This bracket is a breaker pole's upper terminal and carries its contact lever. Datum: middle of the terminal face's lower edge; y rearward, z up.

- Busbar on y 0: four 14.3 holes at 44.45, centred on z 62; 1,250 A.
- Flexible link, 75 wide, bolted against a seat at y 26. A nut plate, 70 square, presses it there and takes the busbar's bolts; an M8 socket screw at x 0, z 62, its head sunk in the terminal face, holds both while those are out.
- Interrupter below, axis y 112: its bush, 33.8 across, rises to z 15 and must be centred; its flange of 58 has screw heads up to z 4.4.
- Insulating post: M16 at y 197, z 40.
- Two braces: M10 at x ±27, y 36, ending at z 0.
- Lever: pin of 12 at y 159, z 90, through a hub 83.5 long; 3,170 N. Two M5 screws from above, at x ±47, hold the pin.
- Guide plate at z 115: M5 at x ±47, y 90 and 117.
- Short circuit: 600 N sideways at y 112.
- Width at most 125.
- 3,000 a year. The lower terminal needs 3,000 more and could share the blank.

Terminal, post, interrupter and lever must hold their places to each other, so one piece carries them all. Aluminium A356 conducts and is light. With the lower terminal sharing the casting, 6,000 a year pay for a gravity die.

It is an open box 104 wide. The current crosses only the front wall, from the link's seat at y 26 to the busbar. Both faces are milled. Windows in the side walls save metal and let air reach the link.

The die's core needs 1.5 degrees of draft inside. Terminal face, back and underside have at least 1.5 of stock for milling.

Seats milled inside leave 84 for the lever's hub, and walls of 10 at its pin. The pin presses on them with 3,170/(2 × 12 × 10) = 13 MPa. Its hole is reamed through both walls in one pass, so that the lever runs true. A bore of 34 in the floor centres the interrupter's bush.

CAD program (FreeCAD, mm):

```python
"""Upper bracket."""

import math
import FreeCAD as App
import Part
from FreeCAD import Vector

CLEAR = {3: 3.4, 4: 4.5, 5: 5.5, 6: 6.6, 8: 9, 10: 11, 12: 13.5, 16: 17.5, 20: 22}
PITCHES = {3: 0.5, 4: 0.7, 5: 0.8, 6: 1, 8: 1.25, 10: 1.5, 12: 1.75, 16: 2, 20: 2.5}  # ISO 261, coarse
TAP_DRILL = {3: 2.5, 4: 3.3, 5: 4.2, 6: 5, 8: 6.8, 10: 8.5, 12: 10.2, 16: 14, 20: 17.5}
POINT, TAP_RUN_OUT = 0.3, 2  # a drill's point, in diameters; the plain hole under a blind thread, in pitches
PIN = 12
POLE_MID, POST_SPAN = 440, 330
POST_L = 145
BRACKET_W, BRACKET_L, BRACKET_H, BRACKET_CORNER = 104, 197, 115, (20, 14)
FACE_Y = -POST_L - BRACKET_L
WALL, FRONT_WALL, BACK_WALL, BACK_H, FLOOR, RECESS, LAND = 10, 23.5, 15, 96, 18, 6, 58
PAD, PAD_W, PAD_FROM, PAD_TOP = 26, 75, 24, 100  # the seat of nut plate and flexible link behind the terminal face
DRAFT, SKIM, CAST_STOCK, EDGE_R = 1.5, 1, 1.5, 1.5  # degrees; stock inside and outside; the terminal face's rim and the least cast corner
SEAT_BOSS, PAD_RECESS = 58, (15, 12)
PAD_CUTTER, SEAT_CUTTER, SEAT_W, SEAT_FROM_Z = 15.88, 19.05, 34, 23  # the seats inside are milled from the open side
WINDOWS = [[(FRONT_WALL, 22), (86, 22), (133, 94), (FRONT_WALL, 94)], [(110, 22), (182, 22), (182, 69), (140, 69)]]
TERMINAL_Z, TERMINAL_PITCH, TERMINAL_HOLE = 62, 44.45, 14.3  # NEMA CC 1 four-hole pad; its bolts reach through a bar of 10
TERMINAL_HOLES = [(u * TERMINAL_PITCH / 2, v * TERMINAL_PITCH / 2) for u in (-1, 1) for v in (-1, 1)]
BRACE_L = 250
BRACE_X = 27
BRACE_Y = 36
BRACE_SEAT = 11
BRACKET_Z = (POLE_MID - BRACE_L / 2, POLE_MID + BRACE_L / 2)
POST_Z = (POST_SPAN - BRACE_L) / 2
BOTTLE_Y = -230
GUIDE_SCREW_Y = (-22, 5)
WALL_X, GUIDE_SCREW_DEPTH = (BRACKET_W - WALL) / 2, 15
CAP_HOLE = 34
PIVOT = (-183, 655)
BRACKET_PIVOT = (PIVOT[0] - FACE_Y, PIVOT[1] - BRACKET_Z[1])

X, Y, Z = Vector(1, 0, 0), Vector(0, 1, 0), Vector(0, 0, 1)
ON_YZ = App.Rotation(Vector(1, 1, 1), 120)  # x along y, y along z
ON_XZ = App.Rotation(X, 90)  # y along z, facing -y


def slope(degrees):
    return math.tan(math.radians(degrees))


def outline(points, z=0, inset=0):
    """A closed outline, counter-clockwise; a third number rounds that corner. Only rounded corners take an inset."""
    corners = []
    for i, (u, v, *rounding) in enumerate(points):
        corner = Vector(u, v, z)
        if not rounding:
            corners.append([corner])
            continue
        radius = rounding[0]
        last, following = points[i - 1], points[(i + 1) % len(points)]
        before = (corner - Vector(last[0], last[1], z)).normalize()
        after = (Vector(following[0], following[1], z) - corner).normalize()
        reach = radius * math.tan(before.getAngle(after) / 2)
        centre = corner - before * reach + Vector(-before.y, before.x, 0) * radius
        radius -= inset
        corners.append([centre + Vector(before.y, -before.x, 0) * radius,
                        centre + (corner - centre).normalize() * radius,
                        centre + Vector(after.y, -after.x, 0) * radius])
    edges = []
    for here, there in zip(corners, corners[1:] + corners[:1]):
        if len(here) == 3:
            edges.append(Part.Arc(*here).toShape())
        edges.append(Part.LineSegment(here[-1], there[0]).toShape())
    return Part.Wire(edges)


def patch(u0, u1, v0, v1, radius):
    return [(u, v, radius) for u, v in ((u0, v0), (u1, v0), (u1, v1), (u0, v1))]


def drafted(points, z, height, draft):
    """A rounded outline drawn out from z, narrowing on the way."""
    return Part.makeLoft([outline(points, z), outline(points, z + height, abs(height) * slope(draft))], True, True)


def tapped_hole(d, deep, place):
    """A blind thread from the place downward, with the tap drill's run-out and point."""
    core, run_out = TAP_DRILL[d], TAP_RUN_OUT * PITCHES[d]
    thread = Part.makeCylinder(d / 2, deep, place, -Z)
    drill = Part.makeCylinder(core / 2, run_out, place - Z * deep, -Z)
    point = Part.makeCone(core / 2, 0, POINT * core, place - Z * (deep + run_out), -Z)
    return thread.fuse([drill, point])


def slot(a, b, width, z):
    """A milled slot from z up past the open side."""
    a, b = Vector(a[0], a[1], z), Vector(b[0], b[1], z)
    way = (b - a).normalize() * (width / 2)
    side = Vector(-way.y, way.x, 0)
    wire = Part.Wire([
        Part.LineSegment(a - side, b - side).toShape(),
        Part.Arc(b - side, b + way, b + side).toShape(),
        Part.LineSegment(b + side, a + side).toShape(),
        Part.Arc(a + side, a - way, a - side).toShape(),
    ])
    return Part.Face(wire).extrude(Z * BRACKET_H)


def bracket_block():
    """The outside of the casting, with stock on the terminal face, the back and the face towards the interrupter."""
    lean, (corner_y, corner_z) = BRACKET_H * slope(1.1), BRACKET_CORNER
    back = BRACKET_L + CAST_STOCK
    side = outline([(-CAST_STOCK - lean, -CAST_STOCK), (back + lean, -CAST_STOCK),
                    (back, BRACKET_H - corner_z * (1 + CAST_STOCK / corner_y), 8),
                    (BRACKET_L - corner_y, BRACKET_H, 12), (-CAST_STOCK, BRACKET_H)])
    block = Part.Face(side).extrude(Z * BRACKET_W)
    block.Placement = App.Placement(Vector(-BRACKET_W / 2, 0, 0), ON_YZ)
    return block


def bracket_pocket():
    """What the die's long core leaves free: the room inside, the slope from the pad up to the rim, and the gap over the back wall."""
    inner, back = BRACKET_W / 2 - WALL - SKIM, BRACKET_L - BACK_WALL - SKIM
    sill, lean = inner - (BRACKET_H - BACK_H) * slope(DRAFT), (BRACKET_H - PAD_TOP) * slope(DRAFT)
    throat = patch(lean - inner, inner - lean, PAD + SKIM, back - lean, 7 - lean)
    room = drafted(throat, PAD_TOP, FLOOR + SKIM - PAD_TOP, DRAFT)
    room = room.makeFillet(3, [e for e in room.Edges if e.CenterOfMass.z < FLOOR + SKIM + 0.01])
    rim = Part.makeLoft([outline(throat, PAD_TOP), outline(patch(-inner, inner, WALL, back, 7), BRACKET_H)], True, True)
    gap = Part.Face(outline([(-inner, BRACKET_H), (-sill, BACK_H, 3), (sill, BACK_H, 3), (inner, BRACKET_H)]))
    gap = gap.extrude(Z * 2 * BACK_WALL)
    gap.Placement = App.Placement(Vector(0, BRACKET_L + 5, 0), ON_XZ)
    return room.fuse(rim).removeSplitter().fuse(gap).removeSplitter()


def bracket_recess():
    """The recess round the interrupter's seat."""
    inner, top = BRACKET_W / 2 - WALL, RECESS + SKIM
    recess = drafted(patch(-inner, inner, LAND, BRACKET_L + 15, 6), -CAST_STOCK, CAST_STOCK + top, 2 * DRAFT)
    recess = recess.makeFillet(3, [e for e in recess.Edges if e.CenterOfMass.z > top - 0.01])
    height = SKIM + CAST_STOCK
    boss = Part.makeCone(SEAT_BOSS / 2 - height * slope(10), SEAT_BOSS / 2, height,
                         Vector(0, BOTTLE_Y - FACE_Y, top - height))
    recess = recess.cut(boss)
    foot = [e for e in recess.Edges if isinstance(e.Curve, Part.Circle) and abs(e.Curve.Radius - SEAT_BOSS / 2) < 1e-4]
    return recess.makeFillet(EDGE_R, foot)


def bracket_windows():
    """The windows of the right wall, and the mark for the lever's pivot."""
    wall, depth = BRACKET_W / 2, WALL + 6
    solids = []
    for points in WINDOWS:
        window = drafted([(y, z, 6) for y, z in points], 0, -depth, 2 * DRAFT)
        window = window.makeFillet(EDGE_R, [e for e in window.Edges if e.CenterOfMass.z < -depth + 0.01])
        window.Placement = App.Placement(Vector(wall, 0, 0), ON_YZ)
        solids.append(window)
    solids.append(Part.makeCone(5, 5 - 1.5 * slope(15), 1.5, Vector(wall, *BRACKET_PIVOT), -X))
    return Part.makeCompound(solids)


def bracket_casting():
    """One gravity die casting serves both terminals: y from the terminal face, z from the face towards the interrupter."""
    windows = bracket_windows()
    casting = bracket_block()
    for tool in (bracket_pocket(), bracket_recess(), windows, windows.mirror(Vector(0, 0, 0), X)):
        casting = casting.cut(tool)
    return casting.removeSplitter()


BACK_SEAT = [(x, BRACKET_L - BACK_WALL - SEAT_CUTTER / 2) for x in (SEAT_W / 2, -SEAT_W / 2)]
PAD_SEAT = [(x, PAD + PAD_CUTTER / 2) for x in (-PAD_W / 2, PAD_W / 2)]
HUB_SEATS = [[(side * (BRACKET_W / 2 - WALL - SEAT_CUTTER / 2), BRACKET_PIVOT[0] + side * y) for y in (-11, 11)] for side in (-1, 1)]
HUB_SEAT_Z = BRACKET_PIVOT[1] - 12
BRACE_HOLES = [(-BRACE_X, BRACE_Y), (BRACE_X, BRACE_Y)]


def bracket():
    terminal = Vector(0, 0, TERMINAL_Z)
    part = bracket_casting()
    part = part.common(Part.makeBox(2 * BRACKET_W, BRACKET_L, BRACKET_H + 1, Vector(-BRACKET_W, 0, 0))).removeSplitter()
    part = part.makeFillet(EDGE_R, [e for e in part.Edges if e.CenterOfMass.y < 0.01])
    tools = [
        Part.makeCylinder(SEAT_BOSS / 2 + 1, RECESS, Vector(0, BOTTLE_Y - FACE_Y, 0)),
        slot(*BACK_SEAT, SEAT_CUTTER, SEAT_FROM_Z),
        slot(*PAD_SEAT, PAD_CUTTER, PAD_FROM),
    ]
    for x, y in BRACE_HOLES:
        tools.append(Part.makeCylinder(SEAT_CUTTER / 2, BRACKET_H, Vector(x, y, BRACE_SEAT)))
        tools.append(Part.makeCylinder(CLEAR[10] / 2, BRACE_SEAT, Vector(x, y, 0)))
    for x, z in TERMINAL_HOLES:
        tools.append(Part.makeCylinder(TERMINAL_HOLE / 2, PAD, terminal + Vector(x, 0, z), Y))
    tools.append(Part.makeCylinder(CLEAR[8] / 2, PAD, terminal, Y))
    tools.append(Part.makeCylinder(PAD_RECESS[0] / 2, PAD_RECESS[1], terminal, Y))
    tools.append(Part.makeCylinder(CLEAR[16] / 2, BACK_WALL, Vector(0, BRACKET_L, POST_Z), -Y))
    for tool in tools:
        part = part.cut(tool)
    return part.removeSplitter()


stem, pivot = BOTTLE_Y - FACE_Y, BRACKET_PIVOT
part = bracket()
tools = [slot(*ends, SEAT_CUTTER, HUB_SEAT_Z) for ends in HUB_SEATS]
tools.append(Part.makeCylinder(CAP_HOLE / 2, FLOOR + SKIM, Vector(0, stem, 0)))
tools.append(Part.makeCylinder(PIN / 2, 2 * BRACKET_W, Vector(-BRACKET_W, *pivot), X))
for x in (-WALL_X, WALL_X):
    for y in GUIDE_SCREW_Y:
        tools.append(tapped_hole(5, GUIDE_SCREW_DEPTH, Vector(x, stem + y, BRACKET_H)))
    tools.append(Part.makeCylinder(5 / 2, BRACKET_H - pivot[1], Vector(x, *pivot)))
for tool in tools:
    part = part.cut(tool)

result = part.removeSplitter()
Part.show(result)
```
